We need a seal between a dust bag's card and the air outlet that feeds it, in a robot vacuum's dock. Datum: the outlet's axis.

The outlet has a flat face, at least 60 mm high and 70 wide, with a 30 mm bore. The card is flat too, with a 34 mm hole on the same axis. When the bag is in place the two faces are 2 mm apart. The card is 2.2 mm thick and runs in rails with grooves 4.2 mm wide: their lips stop it at that distance, but nothing on the outlet stops it from coming nearer. The card slides in from above, along the face, each time the bag is changed, so the seal must stay on the outlet.

With a clogged bag, the air inside is 25,000 Pa above that outside. Dust and hair pass through. The number needed is 60,000 a year.

The gap is flat and constant, so a ring die-cut from closed-cell foam sheet is enough, glued to the outlet's face. Open cells, squeezed this little, would let air and fine dust through. At 3 mm thick it is squeezed by a third in the 2 mm gap. That lets it follow a card that isn't quite flat, and still lets the card slide past, as long as the card stays 2 mm off the outlet. The rails alone don't keep it there on its way in: they leave it 2 mm of play toward the outlet, so its lower edge can run into the full 3 mm of foam and tear it off. The outlet's designer is therefore asked for a rib on the outlet's face along each rail, under the card's edges, 1.8 mm high and 4 mm wide, with its upper end sloped to lead the card in. The seal mustn't be made before the outlet has these ribs: they cut that play to 0.2 mm, so the card's edge then meets at most the outer 1.2 mm of the foam, which can bend out of its way.

Its inner diameter is 32 mm, between the outlet's 30 and the card's 34, so it doesn't stand in the air stream and catch hair. Its outer diameter is 44 mm. That gives 6 mm of width for the glue, and 5 mm of contact on the card all round its hole. It also leaves 13 mm of the outlet's face free on each side, which is room enough for the ribs. A wider ring would add drag on the card, and area for the pressure to push on.

The model, in CadQuery:

```python
"""Card seal."""

import cadquery as cq

CARD_SEAL_T = 3

thickness = CARD_SEAL_T

result = cq.Workplane("XY").circle(44 / 2).circle(32 / 2).extrude(thickness)
```
